Front end of a small servo motor: it mounts the motor, locates its shaft and keeps splashes out. Heights in mm behind the mounting face.

- Mounting: 62 mm square face, pilot 50 diameter and 2.5 long, four M5 on a 70 circle
- Shaft: 15 diameter, in a 15 x 32 x 9 ball bearing at 6 to 15, which must fix it both ways; a 1 mm circlip on the shaft, at 5 to 6, needs room in front of the bearing
- Shaft seal 15 x 24 x 5, flush with the pilot's front
- Motor case: front face at 9, bore 52, four M3 threads at (±25.8, ±16.2); an O-ring in the case seals on this piece
- Live coils begin at 21; leave 3 mm of air
- Peak torque 3.1 Nm; IP65
- 400 a year

Seal and bearing need more depth than a 9 mm flange has. So a hub of 41 mm diameter rises to height 18, inside the motor, and stops 3 mm short of the coils.

From the rear, one boring gives the 32 mm bearing seat, the shoulder it rests on and the groove of a retaining ring behind it; between the two, the bearing has only the ring's 0.1 mm of play. In front of the bearing, a recess of 26 mm diameter, 2 mm deep, gives the shaft's circlip its room. A 1.5 mm web separates this recess from the seal's 24 mm seat, bored from the front.

Pilot, bearing seat and the 51.88 mm spigot for the case must share one axis, and the square outline carries two hole patterns. I mill and bore the piece from 6061-T6.

The case's M3 screws enter from the front with their heads sunk 5 mm, so the mounting face stays flat. The rear face is plain where the O-ring presses.

The part in CadQuery (millimetres):

```python
"""Z motor flange."""

import math
import cadquery as cq

CLEAR = {2: 2.4, 2.5: 2.9, 3: 3.4, 4: 4.5, 5: 5.5, 6: 6.6, 8: 9}
SINK = {2.5: 5, 3: 6, 4: 8, 5: 9.5, 6: 11, 8: 15}
LEAD_IN = 0.5
PILOT_PLAY = 0.04
CASE_PLAY = 0.12
BORE_CLIPS = {32: (33.7, 1.3, 1.2), 47: (49.5, 1.85, 1.75)}  # DIN 472: the groove's diameter and width, and the ring's thickness
SPIGOT_L = 3


class Z_MOTOR:
    side, corner, flange = 62, 5, 9
    pilot, pilot_l = 50, 2.5
    circle, bolt = 70, 5
    tie, tie_at = 3, (25.8, 16.2)
    bore = 52
    seal, front, front_z, hub = 24, (15, 32, 9), 6, 18


FLANGE_GRIP = 4


def turned(*outline):
    """A solid of revolution about z, from (diameter, z) corners."""
    corners = [(d / 2, z) for d, z in outline]
    return cq.Workplane("XZ").polyline(corners).close().revolve(360, (0, 0, 0), (0, 1, 0))


def spigot(d, z, length, play=PILOT_PLAY):
    """A pilot that rises from z, or hangs from it if length is negative, and enters a recess of diameter d."""
    end = ">Z" if length > 0 else "<Z"
    return (
        cq.Workplane("XY", origin=(0, 0, z))
        .circle((d - play) / 2)
        .extrude(length)
        .faces(end)
        .chamfer(LEAD_IN)
    )


m = Z_MOTOR

_, seat, width = m.front
groove, groove_w, _ = BORE_CLIPS[seat]
lip = m.hub - m.front_z - width
reach = round(m.circle / math.sqrt(8), 2)

# the locating bearing lies between a shoulder and a circlip
bearing_room = turned(
    (0, m.hub),
    (seat + 2 * LEAD_IN, m.hub),
    (seat, m.hub - LEAD_IN),
    (seat, m.hub - lip + groove_w),
    (groove, m.hub - lip + groove_w),
    (groove, m.hub - lip),
    (seat, m.hub - lip),
    (seat, m.front_z),
    (seat - 6, m.front_z),
    (seat - 6, m.front_z - 2),
    (m.front[0] + 2, m.front_z - 2),
    (m.front[0] + 2, 0),
    (0, 0),
)
seal_room = turned(
    (0, -m.pilot_l),
    (m.seal + 2 * LEAD_IN, -m.pilot_l),
    (m.seal, LEAD_IN - m.pilot_l),
    (m.seal, 5 - m.pilot_l),
    (0, 5 - m.pilot_l),
)

flange = (
    cq.Workplane("XY")
    .box(m.side, m.side, m.flange, centered=(True, True, False))
    .edges("|Z")
    .fillet(m.corner)
    .union(spigot(m.pilot, 0, -m.pilot_l))
    .union(spigot(m.bore, m.flange, SPIGOT_L, CASE_PLAY))
    .union(spigot(seat + 9, m.flange, m.hub - m.flange, 0))
    .cut(bearing_room)
    .cut(seal_room)
)
flange = (
    flange.copyWorkplane(cq.Workplane("XY", origin=(0, 0, m.flange)))
    .rarray(2 * reach, 2 * reach, 2, 2)
    .hole(CLEAR[m.bolt])
)
flange = (
    flange.copyWorkplane(cq.Workplane("XY").workplane(invert=True))
    .rarray(2 * m.tie_at[0], 2 * m.tie_at[1], 2, 2)
    .cboreHole(CLEAR[m.tie], SINK[m.tie], m.flange - FLANGE_GRIP)
)

result = flange
```
